The pump and a mains transformer sit behind an access opening in a machine's rear wall. Design what closes it.

All positions are from the centre of the opening, seen from behind.
- The opening is 290 mm wide and 400 mm high, with corners of 8 mm radius, in flat painted steel 1.5 mm thick.
- The wall has six M4 threads, 155 mm to either side, at mid-height and 210 mm above and below. The wall is flush outside, and earthed.
- A fan's frame stands on the wall from 168 mm to the right, and a switch plate from 258 mm above.
- Live 230 V terminals lie inside, so it must not open without a tool.
- It is removed for service only, by one person, and has to stay shut against a knock or a hand's push.
- It should match the white wall.
- Thirty a year.

A flat sheet laid over the outside of the opening is enough, because the wall round it is flat and the screws keep out anyone without a tool. It is laser cut from 1.5 mm DC01, like the wall, and painted white. It weighs 0.33 x 0.44 m x 1.5 mm x 7.85 = 1.7 kg, which one person holds easily while turning the screws.

At 330 x 440 mm it laps the wall by 20 mm on every side. The six screws lie in the middle of that lap, 10 mm from the cover's edge and 10 mm from the opening. On the right, 3 mm remains to the fan's frame.

The holes are 4.5 mm for M4 screws, and the play takes up small errors between the two hole patterns. The middle pair of screws holds the long sides down halfway, so that they don't gape. The corners are rounded to 6 mm, since hands pass them during service.

Painted all over, the cover would have no sure earth: paint would lie between it and the wall and under the screw heads, so a loose 230 V lead could make it live. The paint is therefore masked off its outside in a ring 10 mm across round each of the two middle holes. Toothed M4 washers under those two screws join the bare steel, through the screws, to the earthed wall, whose designer is asked to keep paint out of these two threads. The washers are 8 mm across and can lie 0.4 mm off centre, so a ring of 8 mm would leave some teeth on paint. They must go back with the screws after each service.

CAD program (build123d, mm):

```python
"""Rear cover."""

import math
from build123d import *

SKIN = 1.5
REAR_COVER = (330, 440)
REAR_COVER_HOLES = [(i * (REAR_COVER[0] / 2 - 10), k * (REAR_COVER[1] / 2 - 10)) for i in (-1, 1) for k in (-1, 0, 1)]
PX = (1, 0, 0)
PY = (0, 1, 0)
PZ = (0, 0, 1)
ADD = Mode.ADD
CUT = Mode.SUBTRACT
CLEAR = {3: 3.4, 4: 4.5, 5: 5.5, 6: 6.6, 8: 9}


def at(point, z_way=PZ, x_way=None):
    """The place whose origin is point and whose z and x axes point these ways."""
    return Location(Plane(point, x_dir=x_way or (PY if abs(tuple(z_way)[0]) > 0.9 else PX), z_dir=z_way))


def oblong(width, height, radius=0, u=0, v=0):
    return [(u + i * width / 2, v + k * height / 2, radius) for i, k in ((-1, -1), (1, -1), (1, 1), (-1, 1))]


def boss(d, points, way, length, mode=ADD):
    with Locations(*[at(p, way) for p in points]):
        Cylinder(d / 2, length, align=(Align.CENTER, Align.CENTER, Align.MIN), mode=mode)


def drill(d, points, way, depth):
    boss(d, points, way, depth, CUT)


def profile(plane, *outlines):
    """A sketch of closed outlines; a corner (u, v, radius) is rounded."""
    with BuildSketch(plane) as sketch:
        for corners in outlines:
            turn = sum(a[0] * b[1] - b[0] * a[1] for a, b in zip(corners, [*corners[1:], corners[0]]))
            Polygon(*[c[:2] for c in (corners if turn > 0 else corners[::-1])], align=None)
        round_corners = [c for corners in outlines for c in corners if len(c) > 2 and c[2]]
        for radius in sorted({c[2] for c in round_corners}):
            fillet([v for v in sketch.vertices() if any(c[2] == radius and math.hypot(v.X - c[0], v.Y - c[1]) < 1e-4 for c in round_corners)], radius)
    return sketch.sketch


def prism(axis, ends, *outlines, mode=ADD):
    """Outlines extruded along X (drawn in y, z), Y (x, z) or Z (x, y) from one end to the other."""
    start = min(ends)
    plane, way = {"X": (Plane.YZ.offset(start), PX), "Y": (Plane.XZ.offset(-start), PY), "Z": (Plane.XY.offset(start), PZ)}[axis]
    extrude(profile(plane, *outlines), max(ends) - start, dir=way, mode=mode)


with BuildPart() as cover:
    prism("Y", (0, SKIN), oblong(*REAR_COVER, 6))
    drill(CLEAR[4], [(u, 0, v) for u, v in REAR_COVER_HOLES], PY, SKIN)  # the middle two earth it: outside, no paint within 10 across

result = cover.part
```
